Replaceable gripping faces for a clamp that locks a grinding machine to a railway rail. They must hold without scarring the rail.

- One pad sits on a fixed steel plate, one on the toe of a swinging steel jaw, facing each other across the rail's head. The same pad must suit both.
- The toe's seat is flat, 40 mm wide and 21 mm high.
- Fully shut, the two seats are 68 mm apart, and the clamp must still grip a head worn to 60 mm.

Each pad is pressed on with 5.3 kN and resists 0.8 kN of vertical pull by friction. On a new rail only about the lower 10 mm of the pad's height touches. Wet, gritty conditions. Two clamps per machine, two pads each: 20 a year.

The seats leave 8 mm over a 60 mm head, so each pad is 4 mm thick. Brass C360 is softer than the rail, so the pad wears and the rail does not. With only 10 mm of height in contact, less about 80 mm2 for the countersinks, pressure is 5,300 / (40 x 10 - 80) = 17 MPa, which brass carries easily.

The outline fills the toe's seat, 40 x 21 mm, with 2 mm corners. It is laser-cut from sheet.

Nothing may stand proud of the gripping face, so two countersunk M4 screws hold the pad, 11 mm either side of the middle. Their lower halves lie in the strip that touches a new rail, so flush heads would stand proud as soon as the brass wears, and scar the rail. The heads therefore lie 1 mm under the face: each countersink is 3.2 mm deep and 11 mm across, and leaves 0.8 mm of brass beneath. The pad is replaced before it has worn by 1 mm. Two pads worn that far shut only to 68 - 2 x 3 = 62 mm and would not hold a head worn to 60 mm, so new pads must be fitted before the machine is clamped to a head narrower than 62 mm. The 0.8 kN pull, shared by two screws, gives about 45 MPa of shear in their threads. The pad is symmetrical, so it fits either seat.

The model, in FreeCAD:

```python
"""Jaw pad."""

import FreeCAD as App
import Part
from FreeCAD import Vector

JAW_W = 40
JAW_BOTTOM = 5
JAW_TOE = 26
JAW_PAD_T = 4
JAW_PAD_WEAR = 1  # the screw heads lie this far under the gripping face; replace the pad before it has worn so far
CLEARANCE = {3: 3.4, 4: 4.5, 5: 5.5, 6: 6.6, 8: 9, 10: 11}


def csk(d, at, depth, sink):
    """A countersunk hole that goes down from at."""
    r = CLEARANCE[d] / 2
    mouth = 1.12 * d + sink
    cone_depth = mouth - r
    wall = Part.makeCylinder(r, depth - cone_depth, at - Vector(0, 0, depth))
    cone = Part.makeCone(r, mouth, cone_depth, at - Vector(0, 0, cone_depth))
    return wall.fuse(cone)


PAD_Z, PAD_SCREW_X = (JAW_BOTTOM + JAW_TOE) / 2, 11

t = JAW_PAD_T

part = Part.makeBox(JAW_W, JAW_TOE - JAW_BOTTOM, t, Vector(-JAW_W / 2, JAW_BOTTOM - PAD_Z, 0))
part = part.makeFillet(2, [e for e in part.Edges if e.BoundBox.ZLength > t / 2])

for x in (-PAD_SCREW_X, PAD_SCREW_X):
    part = part.cut(csk(4, Vector(x, 0, t), t, JAW_PAD_WEAR))

result = part.removeSplitter()
Part.show(result)
```
